A snow robot's blade swivels by hand, straight or up to 30° to either side in steps of 15°, and this plate, the upper of a pair, carries and locks it. Its datum is the swivel, a vertical 10 mm shoulder pin. The plate lies on top of the blade's beam, a 35 mm square steel tube that runs crosswise from 30.5 to 65.5 mm ahead of the pin. An 8 mm locking pin drops through it into the fixed carrier, 72 mm behind the swivel. Full thrust puts 660 N along the blade's edge, 152 mm ahead of the swivel, shared with the lower plate. Gloves, ice and salt are normal. Thirty a year.

With the blade at 30° the thrust acts 152 × sin 30° = 76 mm beside the swivel, so the locking pin has to hold 660 × 0.076 = 50 N m. At 72 mm that is 700 N, or 350 N for each plate.

A flat 5 mm plate of S355 carries this with about 9 MPa against the pin. It is laser-cut and deburred. Only the swivel's hole is reamed, once the plate is welded on, to line up with the lower one.

Behind the swivel the plate is a half circle of 86 mm radius, which leaves nearly 10 mm of steel outside the locking holes. In front it runs 58 mm forward and so laps the beam by 27 mm for the weld.

The locking holes are 8.5 mm, loose enough for an icy pin; the play lets the blade turn less than half a degree either way. There are nine, 15° apart. Five serve the range, and the outer four are not used.

CAD program (CadQuery, mm):

```python
"""Upper sector."""

import cadquery as cq

PIN = 10
SWIVEL_STEP = 15
SECTOR_R = 86
SECTOR_T = 5
SECTOR_FRONT = 58
INDEX_R = 72
INDEX_D = 8


def sector():
    """A half-round plate with the holes that set the blade's angle."""
    return (
        cq.Workplane("XY")
        .moveTo(0, -SECTOR_R)
        .threePointArc((SECTOR_R, 0), (0, SECTOR_R))
        .lineTo(-SECTOR_FRONT, SECTOR_R)
        .lineTo(-SECTOR_FRONT, -SECTOR_R)
        .close()
        .extrude(SECTOR_T)
        .faces(">Z")
        .workplane(origin=(0, 0, 0))
        .hole(PIN)
        .polarArray(INDEX_R, -4 * SWIVEL_STEP, 8 * SWIVEL_STEP, 9)
        .hole(INDEX_D + 0.5)
    )


result = sector()
```
